The rear end of a small air cylinder needs a closure that comes out for service. It sits in a 42 mm bore between a step, where the bore narrows to 40 mm, and a circlip whose face lies 4.2 mm from that step. The step's edge is bevelled, so less than 0.5 mm of it is left to bear on. Air at up to 0.6 MPa presses the closure against the circlip, and at the end of each return stroke the piston lands on it with up to 686 N over a flat 30 mm pad, at most 60 times a minute. It must seal in the bore from -10 to 60 °C. Assembly is by hand, 2,000 a year.

This is a plain disc, turned from 6061-T6 and hard anodised against the piston's landings. It is 41.9 mm across and 4 mm thick, which leaves a little end play before coating.

The air's load is 0.6 × π/4 × 42² = 831 N. As a disc held at its rim it sees about 1.24 × 0.6 × 21² / 4² = 20 MPa. The piston pressing on its 30 mm pad gives about 0.64 × 686 / 4² = 27 MPa. Both are far below the alloy's yield.

A groove in the middle of the rim, 2 mm wide with a 39.6 mm floor, takes a 39 × 1.5 mm O-ring. In the 42 mm bore the cord has 1.2 mm, a squeeze of 20%. Both faces are alike, so it can't be fitted the wrong way round. The edges are broken by only 0.2 mm, because the narrow step needs what is left of the rim.

CAD program (build123d, mm):

```python
"""Cap. z = 0 is the face on the circlip."""

from build123d import *

RECESS_D = 42  # H9 bore that the cap sits in
CAP_T = 4
CAP_D = RECESS_D - 0.1
CAP_EDGE = 0.2  # small, as the rim bears on step and circlip
CAP_GROOVE_D, CAP_GROOVE_W = 39.6, 2
FROM_FLOOR = (Align.CENTER, Align.CENTER, Align.MIN)


def half_section(*points):
    """A closed outline of (radius, height) points, to revolve about Z."""
    with BuildSketch(Plane.XZ) as section:
        with BuildLine():
            Polyline(*points, close=True)
        make_face()
    return section.sketch


r, groove_z = CAP_D / 2, (CAP_T - CAP_GROOVE_W) / 2
with BuildPart() as cap:
    Cylinder(r, CAP_T, align=FROM_FLOOR)
    chamfer(cap.edges().filter_by(GeomType.CIRCLE), CAP_EDGE)
    revolve(half_section((CAP_GROOVE_D / 2, groove_z), (CAP_D, groove_z), (CAP_D, CAP_T - groove_z), (CAP_GROOVE_D / 2, CAP_T - groove_z)),
            Axis.Z, mode=Mode.SUBTRACT)

result = cap.part
```
